An underwater rescue gripper closes two identical jaws on whatever it finds: pipes, straps, handles. Design the jaw; 100 are needed a year.

- Pivots: 5 mm shoulder screws, 18 mm to each side of the gripper's axis, in a fork 14.2 mm wide. Flanged plain bushes (7 mm outside, 5 mm long, flange 1 mm thick) go in from both faces.
- Drive: a rod on the axis, with a flat end 4 mm thick and a 4 mm cross pin. The pin moves from 5.1 mm behind the pivots' line (shut) to 6.8 mm ahead of it (open), and works both jaws. It pushes or pulls with up to 1.3 kN in all.
- Grip: round objects up to 65 mm, which must not slip out forward. 100 N at mid-jaw. The tips meet when shut.
- Fresh and sea water, silt.

The jaw takes 650 N from the pin, half of the rod's force, so it is milled from 6061 plate and hard anodised against wear.

The body is 12 mm thick. With two 1 mm bush flanges it fills the fork but for 0.2 mm, which also keeps the bushes in. The lever is only 3.8 mm thick and lies at one face. Two identical jaws, one turned over, then lap round the rod's 4 mm end.

The pin moves straight while the jaw swings, so the lever has a slot 4.1 mm wide. The lever is about 17 mm deep at the hub. With the jaw open, the slanted slot raises the pin's force to 700 N at 12 mm from there, which gives less than 50 MPa.

The jaw reaches 75 mm from its pivot and swings 36.5°, which opens the tips to about 90 mm. The face is hollow and ends in a hook, and the two hooks close behind a pipe of up to 76 mm. It then stays in without friction. Five shallow teeth grip across the face, and three grooves along it bite the other way. A curved slot runs through the finger.

The part in OpenSCAD (millimetres):

```openscad
// Jaw. The origin is the pivot, y points to the tip. The lever is a third as thick, so that two jaws lap round the rod's tongue.
// The hooks close behind a pipe of up to 76, which then stays in without friction.

$fn = 96;
eps = 0.01;

PLAIN_BUSH = [5, 7, 5, 11, 1];  // bore, outside, length, flange, flange thickness
PIN_D = 4;
PIN_Z = -3;
SLOT_PLAY = 0.1;
PIVOT_X = 18;
JAW_T = 12;
JAW_HUB_R = 7.5;
LEVER_R = 5.5;
LEVER_T = 3.8;
JAW_BACK = [[14.5, 38], [0, 75]];
JAW_HOOK = [[-10, 75], [-10, 73]];
JAW_FACE = [[-3.5, 68], [-3, 45], [-13, 15]];
JAW_SLOT = [[1, 16], [5.5, 35], [4.5, 53]];
JAW_SLOT_W = 6;
HOOK_R = 2.5;
TIP_R = 1;
TEETH_AT = [0.12, 0.24, 0.36, 0.48, 0.6];
TOOTH_R = 2.5;
TOOTH_DEPTH = 0.8;
SERRATIONS = 3;  // across the teeth, to bite along a pipe
SERRATION_PITCH = 3.2;
SERRATION_W = 2;
SERRATION_DEPTH = 1;
SERRATION_D = 16;  // their run-out, and their ends along the face
SERRATION_SPAN = [0.14, 0.68];
LEVER_ANGLE = atan2(-PIN_Z, PIVOT_X);
ARC_STEPS = 48;

function polar(radius, angle) = radius * [cos(angle), sin(angle)];

function direction(v) = atan2(v.y, v.x);

function arc(centre, radius, from, to) =
    [for (i = [0:ARC_STEPS]) centre + polar(radius, from + (to - from) * i / ARC_STEPS)];

// The centre of the circle through three points.
function arc_centre(p) =
    let (a = p[1] - p[0], b = p[2] - p[0])
    p[0] + [b.y * (a * a) - a.y * (b * b), a.x * (b * b) - b.x * (a * a)] / (2 * (a.x * b.y - a.y * b.x));

face_c = arc_centre(JAW_FACE);
face_r = norm(JAW_FACE[0] - face_c);

function face_angle(share) =
    let (first = direction(JAW_FACE[0] - face_c), last = direction(JAW_FACE[2] - face_c))
    first + (last - first) * share;

// A point that stands off a jaw's gripping face, a share of the way from hook to heel.
function off_face(share, by) = face_c + polar(face_r - by, face_angle(share));

SERRATION_Z = [for (k = [0:SERRATIONS - 1]) (k - (SERRATIONS - 1) / 2) * SERRATION_PITCH];

pin_near = polar(PIVOT_X - 0.2, 180 + LEVER_ANGLE);
pin_far = polar(PIVOT_X + 1.5, 180 + LEVER_ANGLE);

// A slot with round ends along an arc, anticlockwise.
module arc_slot(centre, radius, from, to, width) {
    polygon(concat(
        arc(centre, radius + width / 2, from, to),
        arc(centre + polar(radius, to), width / 2, to, to + 180),
        arc(centre, radius - width / 2, to, from),
        arc(centre + polar(radius, from), width / 2, from + 180, from + 360)
    ));
}

module outline() {
    back_start = [JAW_HUB_R, 0];
    back_c = arc_centre([back_start, JAW_BACK[0], JAW_BACK[1]]);
    back_r = norm(back_start - back_c);

    // the round between back and tip
    tip_y = JAW_BACK[1].y - TIP_R;
    tip_c = [back_c.x + sqrt(pow(back_r - TIP_R, 2) - pow(tip_y - back_c.y, 2)), tip_y];
    tip_angle = direction(tip_c - back_c);

    // the fillet between hook and face
    along = (JAW_FACE[0] - JAW_HOOK[1]) / norm(JAW_FACE[0] - JAW_HOOK[1]);
    normal = [-along.y, along.x];
    start = JAW_HOOK[1] - HOOK_R * normal;
    v = start - face_c;
    reach = -(v * along) + sqrt(pow(v * along, 2) - v * v + pow(face_r - HOOK_R, 2));
    hook_c = start + reach * along;
    hook_angle = direction(hook_c - face_c);

    polygon(concat(
        arc(back_c, back_r, direction(back_start - back_c), tip_angle),
        arc(tip_c, TIP_R, tip_angle, 90),
        arc(JAW_HOOK[0] + [TIP_R, -TIP_R], TIP_R, 90, 180),
        [JAW_HOOK[1]],
        arc(hook_c, HOOK_R, direction(normal), hook_angle),
        arc(face_c, face_r, hook_angle, face_angle(1)),
        arc([0, 0], JAW_HUB_R, 200, 360)
    ));
}

module finger() {
    slot_c = arc_centre(JAW_SLOT);
    difference() {
        outline();
        for (t = TEETH_AT)
            translate(off_face(t, TOOTH_R - TOOTH_DEPTH))
                circle(TOOTH_R);
        arc_slot(slot_c, norm(JAW_SLOT[0] - slot_c),
            direction(JAW_SLOT[0] - slot_c), direction(JAW_SLOT[2] - slot_c), JAW_SLOT_W);
    }
}

module serration() {
    arc_slot(face_c, face_r - SERRATION_D / 2 + SERRATION_DEPTH,
        face_angle(SERRATION_SPAN[1]), face_angle(SERRATION_SPAN[0]), SERRATION_D);
}

module lever() {
    eye = pin_far * 0.97;
    difference() {
        union() {
            translate(eye)
                circle(LEVER_R);
            polygon([
                eye + polar(LEVER_R, 275),
                polar(JAW_HUB_R, 275),
                [0, 0],
                JAW_FACE[2],
                eye + polar(LEVER_R, 146)
            ]);
        }
        hull()
            for (p = [pin_near, pin_far])
                translate(p)
                    circle(d = PIN_D + SLOT_PLAY);
    }
}

module jaw() {
    difference() {
        union() {
            difference() {
                linear_extrude(JAW_T, center = true)
                    finger();
                for (z = SERRATION_Z)
                    translate([0, 0, z])
                        linear_extrude(SERRATION_W, center = true)
                            serration();
            }
            translate([0, 0, -JAW_T / 2])
                linear_extrude(LEVER_T)
                    lever();
        }
        cylinder(d = PLAIN_BUSH[1], h = JAW_T + 2 * eps, center = true);
    }
}

jaw();
```
